- One of the long members of a desk lamp's arm, the one that the balance springs pull on.
- Datum: the elbow pivot. The other pivot is 315 mm away.
- At each pivot two glass-filled nylon washers are pressed in from the sides by necks of 6.1 mm. The faces that carry them lie 10 mm apart.
- A cross pin, 5 mm with a 5.1 mm knurl, sits 151 mm from the datum and carries a spring on each side, up to 31 N each.
- At the elbow another bar, equal in section and overhang, turns in the same plane about a pivot 14.0 mm away. Their ends must pass each other at any angle.
- At the ends of its swing the bar lies against a parallel one.
- Loads: up to 260 N on a pivot, and 20 N across either end. The necks bear about 27 MPa for good.
- The arm lifts this bar's weight, so grams count.
- Two in each lamp, 200,000 a year.

A square tube gives flat sides for the washers and for the stop against the next bar. It is S355, 10 × 10 mm with a 0.8 mm wall, and weighs 28.3 mm² × 324 mm × 7.85 mg/mm³ = 72 g.

Bending does not set the wall: even sideways, 20 N × 315 mm on the 38 mm³ left at the other pivot's hole is 166 MPa, under half of the steel's 355. The nylon necks do. At 260 N they see 260 / (2 × 0.8 × 6) = 27 MPa on the tube's edges, just what they bear. A 0.5 mm wall would give 43.

The tube runs 4.5 mm past each pivot. Its corners then sweep √(4.5² + 5²) = 6.7 mm, and two such ends need 13.5 of the 14.0 mm between pivots.

The pivot holes are 6 mm, a 0.1 mm press for the necks. The pin's hole is 5.05 mm, which lets its plain end through and grips its knurl. Stock tube is sawn square, drilled through both walls in a jig and powder coated, with all six holes masked: a coat of 0.06 mm in the pivot holes would more than double the necks' press.

CAD program (OpenSCAD, mm):

```openscad
// Spring bar.

$fn = 96;

ARM = 315;
BAR = 10;
BAR_R = 1.2;
BAR_END = 4.5;
BAR_WALL = 0.8;
ANCHOR_AT = 151;  // spring anchor, from a bar's elbow pivot
BUSH_HOLE = 6;
ANCHOR_HOLE = 5.05;

cross_holes = [[0, BUSH_HOLE], [ANCHOR_AT, ANCHOR_HOLE], [ARM, BUSH_HOLE]];

module rounded_square(size, radius) {
    offset(r = radius)
        square(size - 2 * radius, center = true);
}

module bar() {
    difference() {
        translate([-BAR_END, 0, 0])
            rotate([90, 0, 90])
                linear_extrude(height = ARM + 2 * BAR_END)
                    difference() {
                        rounded_square(BAR, BAR_R);
                        rounded_square(BAR - 2 * BAR_WALL, BAR_R - BAR_WALL);
                    }

        for (hole = cross_holes)
            translate([hole[0], 0, 0])
                cylinder(d = hole[1], h = 2 * BAR, center = true);
    }
}

bar();
```
